A fan wheel of glass-filled polypropylene is moulded round this part, which joins it to the motor shaft. The wheel's boss is 22 mm in diameter and 17 mm long, starting at the wheel's back face. The shaft has a shoulder of 10 mm diameter at that face, then runs 7.98 mm in diameter for 19 mm, then M6. Its key is 2 × 2 × 12 mm with round ends and stands 0.8 mm out of the shaft. A nut on a 12 mm washer pulls everything against the shoulder. Plastic creeps, so none of it may lie in that clamped stack. Torque reaches 0.6 N m at 1,400 rpm, and the wheel must neither turn nor slide on this part. Indoor air. One per machine, 300 machines a year.

Length does the main work. At 20 mm the hub stands 3 mm out of the plastic boss and 1 mm past the plain part of the shaft, so the nut clamps metal between washer and shoulder. The shoulder is the weak spot: within its 10 mm, the bore's chamfer and the keyway leave only 19 mm² of brass to bear on it. The usual 10 N m on an M6 nut pulls with about 8.3 kN, which is 440 MPa and crushes the brass, as that yields at 300 MPa at best. So the nut is tightened to only 3 N m above its running torque. That gives about 2.5 kN and 130 MPa, and is enough, as the key carries the torque.

Free-cutting brass turns, knurls and reams in one chucking. The outside is 16 mm, which leaves 3 mm of plastic round it. The knurl carries the torque into the wheel, as a plain outside would leave 75 N to the grip of plastic that creeps. Its 63 notches are 0.3 mm deep at 0.8 mm pitch, and run straight from the back to 15 mm, on both sides of the groove. The last 5 mm stay plain, as the mould closes round the end that stands out, and melt would escape along a knurl there. A groove 3 mm wide and 14 mm in diameter, starting 8 mm from the back, fills with plastic and stops the wheel sliding.

The bore is 8 mm, with 0.3 mm chamfers. The keyway is broached 2 mm wide and 1 mm deep, right through. At 0.6 N m the key pushes with 150 N on 0.8 × 10 mm, which is 19 MPa. Under the groove, 2 mm of brass remains outside the keyway.

The part in build123d (millimetres):

```python
"""Impeller hub."""

from build123d import *

IMPELLER_HUB = 20
CORE_D = 16
CORE_EDGE = 0.3  # with the keyway it leaves 19 mm² for the shaft's shoulder, so the nut gets only 3 N m above its running torque
CORE_GROOVE = (14, 3, 8)
KNURL = (63, 0.3, 15)  # notches at 0.8 mm pitch, their depth, and where they end
SHAFT_D = 8
KEY_W = 2
KEYWAY = 1
UP = (Align.CENTER, Align.CENTER, Align.MIN)


def ring(outer, inner, height, z=0):
    with BuildPart() as part:
        with BuildSketch(Plane.XY.offset(z)):
            Circle(outer / 2)
            Circle(inner / 2, mode=Mode.SUBTRACT)
        extrude(amount=height)
    return part.part


def hub_blank():
    """The outside of the impeller's hub, from its back at z = 0; it is knurled on both sides of its groove, and plain where the mould closes round it."""
    diameter, width, z = CORE_GROOVE
    notches, deep, end = KNURL
    groove = ring(CORE_D + 1, diameter, width, z)
    with BuildPart() as blank:
        Cylinder(CORE_D / 2, IMPELLER_HUB, align=UP)
        with BuildSketch():
            with PolarLocations(CORE_D / 2, notches):
                Rectangle(2**0.5 * deep, 2**0.5 * deep, rotation=45)  # on its corner, for a 90 degree notch
        extrude(amount=end, mode=Mode.SUBTRACT)
        add(groove, mode=Mode.SUBTRACT)
    return blank.part


blank = hub_blank()
with BuildPart() as hub:
    add(blank)
    Hole(SHAFT_D / 2)
    chamfer(hub.edges().filter_by(GeomType.CIRCLE).filter_by(lambda e: abs(2 * e.radius - SHAFT_D) < 0.01), CORE_EDGE)
    Box(SHAFT_D / 2 + KEYWAY, KEY_W, IMPELLER_HUB, align=(Align.MIN, Align.CENTER, Align.MIN), mode=Mode.SUBTRACT)

result = hub.part
```
